- Spreads a cylinder's push over the tops of a row of cases in a gripper.
- Datum: the centre of the cylinder's tool plate, 44 x 118 mm, which has four M8 threads, 12 mm deep, at 30 x 104 mm spacing.
- The row is 600 mm long, along the 104 mm spacing, and 300 mm deep.
- A soft pad 8 mm thick is glued underneath. Nothing hard may touch the cases.
- Between the raised tool plate and the fork there are 281 mm, and cases up to 250 mm high must pass.
- A frame plate stands 110 mm from the centre, across the row.
- Push 750 N. The ends should give less than 0.5 mm, so that the outer cases are held too.
- Needed: 400 a year.

The plate has to be long, stiff and low. It is 560 mm long, which reaches the outer cases, and 120 mm wide, which stays 50 mm clear of the frame.

Each end hangs 221 mm beyond the tool plate. With 750 N spread over the length, a 15 mm plate in 6061-T6 gives 0.17 mm there at 7 MPa. At 8 mm it would give 1.1 mm, so stiffness sets the thickness. Plate and pad together take 23 mm and leave 258 mm for the cases.

It is cut and milled from plate. The corners have a 20 mm radius, so they don't catch on cartons.

Four 9 mm holes match the cylinder. The screws enter from below, where their low heads stay within the thickness of the pad.

CAD program (FreeCAD, mm):

```python
"""Clamp plate. X runs across the row and Y along it. z = 0 is the underside, which takes the pad; the cylinder's tool plate lies on the top, at z = 15, centred on the origin."""

import FreeCAD as App
import Part
from FreeCAD import Vector

CLEAR = {3: 3.4, 4: 4.5, 5: 5.5, 6: 6.6, 8: 9, 10: 11, 12: 13.5, 16: 17.5, 20: 22}
PLATE_T = 15
CLAMP_HOLES = (30, 104)
PAD = (120, 560)


def plate(outline, thickness):
    """A cut plate: an outline (width, height, corner radius)."""
    width, height, radius = outline
    box = Part.makeBox(width, height, thickness, Vector(-width / 2, -height / 2, 0))
    upright = [e for e in box.Edges if e.BoundBox.ZLength > thickness / 2]
    return box.makeFillet(radius, upright)


def corners(long, wide, centre=(0, 0), z=0):
    return [Vector(centre[0] + s * long / 2, centre[1] + t * wide / 2, z) for s in (1, -1) for t in (1, -1)]


screws = [Part.makeCylinder(CLEAR[8] / 2, PLATE_T + 2, p) for p in corners(*CLAMP_HOLES, z=-1)]

result = plate((*PAD, 20), PLATE_T).cut(screws)
Part.show(result)
```
